In a robot's wrist, this part turns one mitre gear from another, along a line between two axis crossings 146 mm apart. Distances are from the nearer crossing and are the same at both ends.

- Gears: bore 17.02 mm, from 28 to 37.5 mm; each slides on by hand over a 3 × 3 × 8 mm key. An M3 set screw in its hub, at 34 mm, then presses on the key. Both keys lie on one line, which sets the mesh.
- Behind each gear: a 0.5 mm shim, a ball bearing 17 × 30 × 7 mm and a 1.5 mm support washer. The stack ends at 46.5 mm and needs an abutment there.
- A separate shaft, 10 mm across, turns inside.
- Around the middle is a reducer's hollow input, with a 19.5 mm bore.
- Torque: 1.8 N m peak, reversing, at about 3,100 rpm.
- Grease all round; 200 a year.

Two neighbours leave a narrow ring for this part: 10 mm inside and 19.5 mm outside. A tube of 18 × 12 mm leaves 1 mm round the inner shaft and 0.75 mm to the reducer.

Its ends are ground to 17 mm for gears and bearings. The shoulders, 53 mm apart, are then only 0.5 mm high, which is why the support washers matter. The tube is 88.4 mm long and ends 0.8 mm inside each gear's bore.

Keyseats 1.5 mm deep leave just 1 mm of wall. Counting only that, as a 14 × 12 mm tube, the stress is 16 × 1,800 × 14 / (π × (14⁴ − 12⁴)) = 7 MPa, so the torque does no harm there. The set screw loads it far more: at 0.5 N m it pushes the key inward with 500 / (0.2 × 3) = 830 N. Taken harshly, as a strip 3 mm wide and 8 mm long that is loaded along its middle, the wall then sees 3 × 830 × 3 / (2 × 8 × 1²) = 470 MPa. Quenched and tempered 42CrMo4 yields at 750 MPa, so the wall holds, but the screw must be tightened no further. Both seats are cut on the same side, and run out through the tube's ends at their full 3 mm width. Seats only as long as the keys would stop 0.4 mm short of the ends, and the 0.3 mm chamfer would leave only 0.1 mm of that at the surface: a lip that would break off into the grease. Each seat's inner end is closed, so a gear that slides on can't push its key along; the set screws then keep the keys in place.

42CrMo4 drawn stock, bought quenched and tempered, gives tough, hard-wearing seats. Only the ends are turned and ground; the middle stays as drawn.

CAD program (OpenSCAD, mm):

```openscad
// Cross tube.

$fn = 96;

SIDE = 146;

// Lengths run from the crossing of the axes.
bore = 17;        // of the bearings on its journals
stock = [18, 12]; // the shaft between its ends, and its bore
key = [3, 8, 1.5]; // width, length, depth in the shaft
key_at = 33.2;
end = 28.8;       // of the shaft
shoulder = 46.5;
edge = 0.3;       // breaks the square corners

// its other shoulder, key and end
far_shoulder = SIDE - shoulder;
far_key = SIDE - key_at;
far_end = SIDE - end;

module blank() {
    r = bore / 2;
    inner = stock[1] / 2;
    rotate_extrude()
        polygon([
            [r - edge, end],
            [r, end + edge],
            [r, shoulder],
            [stock[0] / 2, shoulder],
            [stock[0] / 2, far_shoulder],
            [r, far_shoulder],
            [r, far_end - edge],
            [r - edge, far_end],
            [inner + edge, far_end],
            [inner, far_end - edge],
            [inner, end + edge],
            [inner + edge, end]
        ]);
}

// Closed at its inner end; the other way it runs out through the shaft's end, so that no thin lip is left there.
module key_outline(way) {
    width = key[0];
    length = key[1];
    hull()
        for (y = [-way * (length - width) / 2, way * length])
            translate([0, y]) circle(d = width);
}

module keyseat(z, way) {
    translate([bore / 2 - key[2], 0, z])
        rotate([90, 0, 90])
            linear_extrude(key[0]) key_outline(way);
}

difference() {
    blank();
    keyseat(key_at, -1);
    keyseat(far_key, 1);
}
```
